Operators watch a robot through a window in each door of an acid-processing machine, and the window needs a pane on the door's inner face. In mm from the hinge edge and up from the floor, the 10 thick leaf is cut out along (27, 940), (223, 940), (223, 1204), (285, 1204), (285, 1521), (27, 1521). Behind it, a pull handle's body fills 248 to 292 by 1099 to 1177, and a lock plate lies above 1527 from 170 to 310. M3 x 16 screws come through the leaf at 14 and 302, both 1227.5 up, to back up the cement. The same leaf is hung left or right, hydrofluoric fumes touch the inside, and 48 panes are needed a year.

Hydrofluoric fumes etch glass blind, so the pane is clear tinted PVC. It also cements well to a plastic door.

The outline follows the window with an overlap to glue on: 21 at the hinge side, 10 below, 12 beside the handle and 25 at the upper right. The top has only 5, because the lock plate begins 1 mm above the pane. The step at (235, 1192) keeps 13 mm clear of the handle's body at the side and 15 above it.

At 6 mm thick, the pane takes up exactly what the screws have left: 16 less 10 of door. Its two M3 holes are tapped through, 8 mm from the edges, so no nuts stand out inside. The router cuts the profile, with 3 mm radii at the corners. Either face can be cemented, so one pane serves both hands.

CAD program (build123d, mm):

```python
"""Door pane, drawn lying flat: x from the door's hinge edge, y up from the floor, z from the middle of the pane's thickness.
Only the screws' seats have their z from the middle of the door's leaf; their holes go right through the pane all the same."""

import math
from typing import NamedTuple
from build123d import *

UP = (0, 0, 1)
CUT = Mode.SUBTRACT
STANDING = (Align.CENTER, Align.CENTER, Align.MIN)
THREAD_PITCH = {3: 0.5, 4: 0.7, 5: 0.8, 6: 1, 8: 1.25, 10: 1.5, 12: 1.75, 16: 2}


class Bolts(NamedTuple):
    """A set of like screws: the way their heads face, and the points under their heads."""
    kind: str
    d: float
    length: float
    out: tuple
    seats: list


def mid(ends):
    return (ends[0] + ends[1]) / 2


SHEET = 10
ROUTER_R = 3  # all corners of the routed outline
OPENING_Z = (885, 1570)
DOOR_PANE_T = 6
DOOR_PANE = [(6, 930), (235, 930), (235, 1192), (310, 1192), (310, 1526), (6, 1526)]
PANE_SCREWS = Bolts("Pan", 3, 16, UP, [(x, mid(OPENING_Z), SHEET / 2) for x in (14, 302)])


def facing(origin, way, across=None):
    """A place whose z points along way, and whose x points along across."""
    return Location(Plane(origin=origin, x_dir=across, z_dir=way))


def back(way):
    return tuple(-v for v in way)


def prism(plane, points, length, radius=0, mode=Mode.ADD):
    with BuildSketch(plane) as outline:
        Polygon(*points, align=None)
        if radius:
            fillet(outline.vertices(), radius)
    extrude(outline.sketch, amount=length, dir=plane.z_dir, mode=mode)


def rod(d, length, way=UP, *starts, mode=Mode.ADD):
    with Locations(*[facing(start, way) for start in starts or [(0, 0, 0)]]):
        Cylinder(d / 2, length, align=STANDING, mode=mode)


def bore(d, length, way=UP, *starts):
    rod(d, length, way, *starts, mode=CUT)


def tapped(*sets):
    """Threads at the major diameter, or pilot holes for tapping screws."""
    for bolts in sets:
        bore(2.3 if bolts.kind == "Tapping" else bolts.d, bolts.length + math.ceil(3.5 * THREAD_PITCH.get(bolts.d, 0.5)), back(bolts.out), *bolts.seats)


with BuildPart() as pane:
    prism(Plane.XY.offset(-DOOR_PANE_T / 2), DOOR_PANE, DOOR_PANE_T, ROUTER_R)
    tapped(PANE_SCREWS)

result = pane.part
```
